- 80,000 a year, for the minus side of solar panel connectors on an outdoor combiner box, -20 to 40 °C.
- Job: receive the 4 mm pin of a string's plug and pass 12.8 A continuous to a 6 mm² stranded lead, attached before fitting.
- All depths run inward from the mouth of the connector's barrel.
- A guide ring fills the mouth to 3.3 mm deep. The plug's pin reaches about 10.5 mm.
- A bought louvre band grips the pin. It is 4.5 mm outside, 6 mm long and 0.12 mm thick, and sits from 4 to 10 mm deep. It must not come out with the pin.
- The barrel's bore is at least 6.2 mm down to 19 mm. There a neck begins, 5.5 mm wide, growing to 5.74 mm at 31.5 mm. Behind that the bore is 6.76 mm or more.
- The contact enters from behind and stops at 31.5 mm. A split nylon ring on it opens at 19 mm and takes the plug's push, assumed 50 N. The ring is 2.3 mm long and closes to a 4.3 mm bore in the neck.

The louvre band does the gripping, so the sleeve itself needs no slots or spring temper. It can be plain brass C260, cold-headed with a hollow at each end and then tinned.

The band sits in a 4.5 mm recess between two 4.15 mm openings. Each step is 0.175 mm high, more than the band's 0.12 mm, so the pin can't drag it out. The front step would also keep the band from going in, so that rim is rolled inward once the band is in place.

The wall round the band is 0.35 mm, a section of 5.3 mm². Even with all 12.8 A in it, that is 2.4 A/mm².

The sleeve ends 3.5 mm deep, 0.2 mm behind the guide ring. Its bore is 10 mm deep and leaves 3 mm beyond the pin's tip.

A 5.2 mm shank passes the neck, and a 6.6 mm collar stops at its rear. The nylon ring gets a rolled groove, 4.2 mm in diameter and 2.5 mm long. The lead is crimped in a 3.5 mm bore, 7 mm deep.

The model, in CadQuery:

```python
"""Sleeve contact. z runs outward; the mouth of the connector's barrel is at z = 34.5, so depth = 34.5 - z."""

import cadquery as cq

CRIMP_END, CRIMP_D, CRIMP_BORE, COLLAR_D, COLLAR, SHANK_D, GROOVE_D = -7, 5, 3.5, 6.6, (1, 3), 5.2, 4.2
SLEEVE_CATCH = 15.5
RETAINER_L = 2.3
SLEEVE_TIP = 31
SLEEVE_BORE = 4.15
SLEEVE_DEPTH = 10
BAND_D = 4.5
BAND_L = 6
BAND_Z = 24.5


def turned(points):
    """An outline of (radius, z) revolved about z."""
    return cq.Workplane("XZ").polyline(points).close().revolve(360, (0, 0, 0), (0, 1, 0))


CRIMP_BARREL = [(0, 0), (CRIMP_BORE / 2, 0), (CRIMP_BORE / 2, CRIMP_END), (CRIMP_D / 2, CRIMP_END), (CRIMP_D / 2, COLLAR[0]),
                (COLLAR_D / 2, COLLAR[0]), (COLLAR_D / 2, COLLAR[1]), (SHANK_D / 2, COLLAR[1])]
BAND_SEAT = [(BAND_D / 2, BAND_Z), (SLEEVE_BORE / 2, BAND_Z), (SLEEVE_BORE / 2, SLEEVE_TIP - SLEEVE_DEPTH), (0, SLEEVE_TIP - SLEEVE_DEPTH)]
GROOVE_L = RETAINER_L + 0.2


def grooved_contact(nose, catch):
    groove = turned([(GROOVE_D / 2, catch), (SHANK_D, catch), (SHANK_D, catch + GROOVE_L), (GROOVE_D / 2, catch + GROOVE_L)])
    return turned(CRIMP_BARREL + nose).cut(groove)


z = BAND_Z + BAND_L  # the rim is rolled in over the band

result = grooved_contact([(SHANK_D / 2, z), (SLEEVE_BORE / 2 + 0.35, SLEEVE_TIP), (SLEEVE_BORE / 2, SLEEVE_TIP), (SLEEVE_BORE / 2, z + 0.2), (BAND_D / 2, z)]
                         + BAND_SEAT, SLEEVE_CATCH)
```
